Four uprights hold a robot's 5 mm deck plate level above its base plate, and this is one of them. The faces it joins are 195 mm apart. Below, an M5 stud stands up from the base; above, an M5 countersunk screw comes down through the deck. A curved wheel housing passes 9.5 mm from the upright's axis. Covers are slid against the deck by hand, so allow for a sideways push of 100 N shared by all four. Assembly is from above only, and fitters should not have to watch which end is up. At four to a robot, 1,200 are needed yearly.

Hexagon bar needs no machining along its length and gives a spanner a grip anywhere, so I saw it to 195 mm and tap both ends M5. The threads are alike, 12 mm deep, so it fits either way up.

The size is 13 mm across flats. Its corners reach 7.5 mm from the axis, so it can stop at any angle and still clear the wheel housing by 2 mm. Round the M5 thread that leaves 4 mm of wall and a broad end face, which keeps the upright square when it is tightened.

Aluminium 6061 is stiff enough. Each stay's 25 N share of the push bends it by 25 x 195³ / (3 x 69,000 x 1,717) = 0.5 mm, even if the deck gave its top no support.

The model, in build123d:

```python
"""Stay."""

from build123d import *

SHELL_TOP = 232
WALL = 3
FLOOR_GAP = 23
BASE_T = 6
DECK_T = 5
POST_FLATS, POST_THREAD = 13, 12  # all posts are hexagon bar, tapped M5 at both ends
PITCH = {3: 0.5, 4: 0.7, 5: 0.8, 6: 1, 8: 1.25, 10: 1.5, 12: 1.75, 16: 2}
FLIP = Rot(180, 0, 0)
BASE_TOP = FLOOR_GAP + BASE_T
DECK_Z = SHELL_TOP - WALL


def tapped(d, depth, places):
    """Blind threads, with the tap drill three pitches deeper."""
    r, end = (d - PITCH[d]) / 2, depth + 3 * PITCH[d]
    tool = revolve(turned([(0, 0), (d / 2, 0), (d / 2, -depth), (r, -depth), (r, -end), (0, -end - 0.6 * r)]), Axis.Z, mode=Mode.PRIVATE)
    with Locations(*places):
        add(tool, mode=Mode.SUBTRACT)


def turned(points):
    """The half section (r, z) of a round piece."""
    with BuildSketch(Plane.XZ) as section:
        with BuildLine():
            Polyline(*points, close=True)
        make_face()
    return section.sketch


def hexagon(flats, z0, z1, mode=Mode.ADD):
    with BuildSketch(Plane.XY.offset(z0)) as section:
        RegularPolygon(flats / 2, 6, major_radius=False)
    extrude(section.sketch, z1 - z0, mode=mode)


length = DECK_Z - DECK_T - BASE_TOP

with BuildPart() as part:
    hexagon(POST_FLATS, 0, length)
    tapped(5, POST_THREAD, [Pos(0, 0, length), FLIP])

result = part.part
```
